Two loose fat trays sit behind the spit of a gas grill. For emptying, the front one is lifted out by hand and the rear one is drawn forward after it. They need a pair of level supports to slide on, 330 mm apart. Each support bridges 271 mm between the facing sides of two cross tubes, with its top flush with theirs; the tubes are 60 mm deep.

Both trays full weigh about 60 N, and a hand may press 200 N on one support. Hot fat and washing water get on it. The yearly need is 600.

I take 20 × 20 × 1.5 square tube in 304, sawn to 271 mm. Its flat top gives the trays a smooth track, and its rounded corners don't catch their floors. Square ends butt against the cross tubes for welding.

The hand decides the strength, not the fat. With 200 N at the middle, 200 × 271 / 4 = 13.6 N m over a section modulus of 595 mm³, less the rounded corners, gives 23 MPa. A flat strip on edge would carry that too, but it would give the sliding tray only a narrow edge to run on. The tube needs no drilling or folding.

The model, in build123d:

```python
"""Tray runner."""

from build123d import *

X, Y, Z = Vector(1, 0, 0), Vector(0, 1, 0), Vector(0, 0, 1)
BENCH = Location()


def at(origin, z=Z, x=None):
    return Plane(origin, x_dir=x, z_dir=z).location


TUBE = (40, 60, 2)
REAR_Y = 876
SPIT_TUBE_YS = (380, 565)
INNER_Y1 = REAR_Y - TUBE[0] / 2
RUNNER = (20, 20, 1.5)
RUNNER_Y = SPIT_TUBE_YS[1] + TUBE[0] / 2


def rects(w, h, centres=((0, 0),), r=0):
    with BuildSketch() as s:
        with Locations(*centres):
            RectangleRounded(w, h, r) if r else Rectangle(w, h)
    return s.sketch


def pad(axis, start, end, sketch, mode=Mode.ADD, frame=BENCH):
    """Extrudes a sketch along x (drawn in y, z), y (in x, z) or z (in x, y)."""
    plane, way = {"x": (Plane.YZ, X), "y": (Plane.XZ, Y), "z": (Plane.XY, Z)}[axis]
    extrude(frame * Pos(way * start) * plane.location * sketch, amount=end - start, dir=(frame * at((0, 0, 0), way)).z_axis.direction, mode=mode)


def pocket(axis, start, end, sketch, frame=BENCH):
    pad(axis, start, end, sketch, Mode.SUBTRACT, frame)


def tube_radius(wall):
    return wall + 1


def box_tube(section, start, end):
    """A length of rectangular tube along x."""
    w, h, wall = section
    pad("x", start, end, rects(w, h, r=tube_radius(wall)))
    pocket("x", start, end, rects(w - 2 * wall, h - 2 * wall, r=tube_radius(wall) - wall))


section = RUNNER
length = INNER_Y1 - RUNNER_Y

with BuildPart() as p:
    box_tube(section, 0, length)

result = p.part
```
